Thin steel covers on our vehicle need small feet to screw them down by. I want one foot for all of them: fourteen a vehicle, 4,200 a year.

The foot is fixed inside the cover's wall, square to it, and lies flat on the part that carries the cover. The walls differ: some are flat, some are bowed to a radius of 900 mm, and one is a ring with an inside radius of 235.5 mm. Walls are 1 to 1.5 mm thick. The carrying parts have M5 threads whose centres are 10 mm from the wall, or 10.3 on the ring.

Someone may lean on a cover with 500 N. Covers are coated once their feet are on, and come off for service.

With 4,200 a year and nothing but a flat outline, laser cutting is enough: 24 × 16 mm from 3 mm S235, which can be welded to the thin walls from inside.

The welded edge is straight, and that lets one piece fit every wall. Across 24 mm the ring curves away by only 12² / (2 × 235.5) = 0.3 mm, which a stitch weld bridges; on the 900 mm bow it is less than 0.1. The edge stops 0.1 mm short of the wall, so the foot lies flat without being forced.

A 5.5 mm hole sits 10 mm from the wall. A screw head 9.5 mm wide then leaves 5 mm for the weld and a key. The free corners are rounded to 6 mm, since hands reach in here.

If one foot took the whole 500 N up or down at the wall, it would bend across its hole: 500 × 10.3 / ((24 − 5.5) × 3² / 6) = 186 MPa, under the 235 at which S235 yields. A push higher up also tips the wall, and one foot alone would yield from about 13 mm above it. The feet on the cover's other sides must hold it against that, so no cover may stand on the feet of one flat wall alone.

CAD program (build123d, mm):

```python
"""Skirt lug. The origin is the centre of the screw hole; the inside of the cover's wall is at y = -10."""

from functools import cache
from build123d import *

CLEAR = {3: 3.4, 4: 4.5, 5: 5.5, 6: 6.6, 8: 9, 10: 11, 12: 12.5}
WELD_GAP = 0.1
LUG_T = 3
LUG_W = 24
LUG_L = 16
LUG_REACH = 10


def holes(places, d, depth=None):
    with Locations(*places):
        Hole(d / 2, depth)


@cache
def make_skirt_lug():
    with BuildPart() as lug:
        with BuildSketch() as sketch:
            with Locations((0, LUG_L / 2 - LUG_REACH + WELD_GAP)):
                Rectangle(LUG_W, LUG_L)
            fillet(sketch.vertices().group_by(Axis.Y)[-1], 6)
        extrude(amount=LUG_T)
        holes([(0, 0)], CLEAR[5])
    return lug.part


result = make_skirt_lug()
```
